Everything a drone's spray tank delivers passes through this fitting below it. Heights count from the underside of the tank's 50 mm outlet flange, on its axis. An M36 × 1.5 male thread, 11.5 mm long, hangs from that flange and is sealed by a flat ring 2 mm thick as fitted; above the flange the tank has a 56 mm round boss. Two pumps of about half a kilogram each screw in from left and right with M20 × 1.5 spigots, and a level sensor from the front with M12 × 1. All three axes lie 26 mm down, and their seats are 32 mm from the centre. A drain plug, M30 × 1.5, closes the bottom 52 mm down and brings out a strainer 23.6 mm wide and 50 mm long. The liquid is pesticide or fertiliser at tank pressure.

Five threaded mouths meet in one small chamber, so I treat it as a pipe cross: injection moulded, parted through its axis, with a core drawn from each mouth. Glass-filled polypropylene resists the chemicals and is stiff enough to carry the pumps.

The threads are tapped after moulding, because unscrewing cores in five directions would make a costly tool. The holes are moulded 2 mm under size to leave material for that.

The bowl is about 34 mm wide, leaving some 5 mm all round the strainer for the flow to both pumps. The pump ports are 26 mm across outside, a 3 mm wall over the thread. In a landing at three times gravity a pump pulls 15 N about 65 mm out, which is roughly 1 MPa at the port. A collar rises round the tank's boss with 0.6 mm clearance.

The part in CadQuery (millimetres):

```python
"""Sump. z counts from the tank's origin: the underside of the outlet flange is z = -224. The front is -y."""

import math
import cadquery as cq

DRAFT = 1.5
OUTLET_D = 56
OUTLET_THREAD = 36
OUTLET_Z = -221
OUTLET_FLANGE = 3
PUMP_Z, PUMP_X, PORT_D, SUMP_FOOT, PLUG_D = -250, 32, 20, -276, 30


def tan(angle):
    return math.tan(math.radians(angle))


def post(d, z0, z1, draft=0, on=cq.Plane.XY()):
    """A round post of diameter d at z0, narrowing toward z1."""
    height = abs(z1 - z0)
    start = on.toWorldCoords((0, 0, z0))
    direction = on.zDir if z1 > z0 else on.zDir * -1
    if draft:
        solid = cq.Solid.makeCone(d / 2, d / 2 - height * tan(draft), height, start, direction)
    else:
        solid = cq.Solid.makeCylinder(d / 2, height, start, direction)
    return cq.Workplane(obj=solid)


def spun(*corners):
    """Revolves an outline of (radius, height) about the z axis."""
    return cq.Workplane("XZ").polyline(corners).close().revolve(360, (0, 0, 0), (0, 1, 0))


SUMP_PORTS = [(cq.Plane((0, 0, PUMP_Z), (0, 0, 1), out), d) for out, d in (((1, 0, 0), PORT_D), ((-1, 0, 0), PORT_D), ((0, -1, 0), 12))]
SUMP_SEAT, SUMP_TOP, PLUG_THREAD, PORT_END, OUTLET_TAP = OUTLET_Z - OUTLET_FLANGE - 2, OUTLET_Z + 9, 10, 12, 12
CORED = 2


def sump_bowl():
    r, bowl = OUTLET_D / 2 + 0.6, (OUTLET_THREAD - CORED) / 2
    return spun(
        (0, SUMP_TOP),
        (r + 0.2, SUMP_TOP),
        (r, SUMP_SEAT),
        (bowl + 0.2, SUMP_SEAT),
        (bowl - 0.2, SUMP_FOOT + 12),
        ((PLUG_D - CORED) / 2, SUMP_FOOT + PLUG_THREAD),
        (0, SUMP_FOOT + PLUG_THREAD),
    )


def sump_moulding():
    r = OUTLET_D / 2 + 3.6
    sump = spun(
        (0, SUMP_TOP),
        (r, SUMP_TOP),
        (r, SUMP_SEAT - 2.6),
        (21, SUMP_SEAT - 4),
        (20.4, SUMP_FOOT + 10),
        (PLUG_D / 2 + 3.4, SUMP_FOOT + 7),
        (PLUG_D / 2 + 3.4, SUMP_FOOT),
        (0, SUMP_FOOT),
    )
    shoulder = cq.selectors.BoxSelector((-1, -1, SUMP_SEAT - 4.5), (1, 1, SUMP_SEAT - 2))
    sump = sump.edges(shoulder).fillet(1)
    for port, d in SUMP_PORTS:
        sump = sump.union(post(d + 6, PUMP_X, PORT_END, -DRAFT, on=port))
    return sump.cut(sump_bowl())


sump = (
    sump_moulding()
    .cut(post(OUTLET_THREAD, SUMP_SEAT, SUMP_SEAT - OUTLET_TAP))
    .cut(post(PLUG_D, SUMP_FOOT, SUMP_FOOT + 12))
)
for port, d in SUMP_PORTS:
    sump = sump.cut(post(d, PORT_END, PUMP_X, on=port))

result = sump
```
